Two inductive limit switches on a robot's column watch the lift carriage. Their rated range is 8 mm. Design the target that the carriage carries past them.

The switch faces lie 41 mm from the carriage's back. That back has two M6 threads, 30 mm apart along the travel. Their midpoint is the target's centre, and it passes over the middle of each switch. There are 25 mm free to either side.

The signal must come 47 mm before the carriage meets its buffers. It must then last while the buffers are crushed by up to 30 mm. The switches' height can be set to suit the target's length. The place is behind bellows but can get oily from the rack. One per robot, 150 robots a year.

The switch must stay covered for 47 + 30 = 77 mm of travel after the leading edge reaches its middle. The dog is 80 mm long, so the signal holds to the end of the crush.

It stands 38 mm off the carriage. That leaves 3 mm to the switch, well inside its 8 mm range, with room for play in the guides. The width is 20 mm.

A solid piece of S235 flat bar, sawn to length, gives the switch mild steel, on which inductive ranges are rated, and can't be bent out of line like a sheet bracket. Two M6 screws pass right through it. Their heads sink 6.5 mm, so nothing stands out towards the switch. Zinc plating keeps rust off.

The part in build123d (millimetres):

```python
"""Switch dog."""

from build123d import *

CLEAR = {4: 4.5, 5: 5.5, 6: 6.6, 8: 9, 10: 11, 12: 13.5}
COUNTERBORE = {6: 11, 8: 15, 10: 18, 12: 20}
DOG, DOG_SCREWS, DOG_SINK = (20, 80, 38), [(0, -15), (0, 15)], 6.5  # passes 3 over the switches
UP, DOWN = (Align.CENTER, Align.CENTER, Align.MIN), (Align.CENTER, Align.CENTER, Align.MAX)


def top(z):
    """A face that looks up, at height z."""
    return Plane.XY.offset(z)


def holes(plane, points, d, depth):
    """Holes into the face that plane lies on; at a screw's own diameter they are tapped through."""
    with Locations(plane), Locations(*points):
        Cylinder(d / 2, depth, align=DOWN, mode=Mode.SUBTRACT)


def counterbored(plane, points, m, sink, depth):
    holes(plane, points, CLEAR[m], depth)
    holes(plane, points, COUNTERBORE[m], sink)


with BuildPart() as dog:
    Box(*DOG, align=UP)
    counterbored(top(DOG[2]), DOG_SCREWS, 6, DOG_SINK, DOG[2])

result = dog.part
```
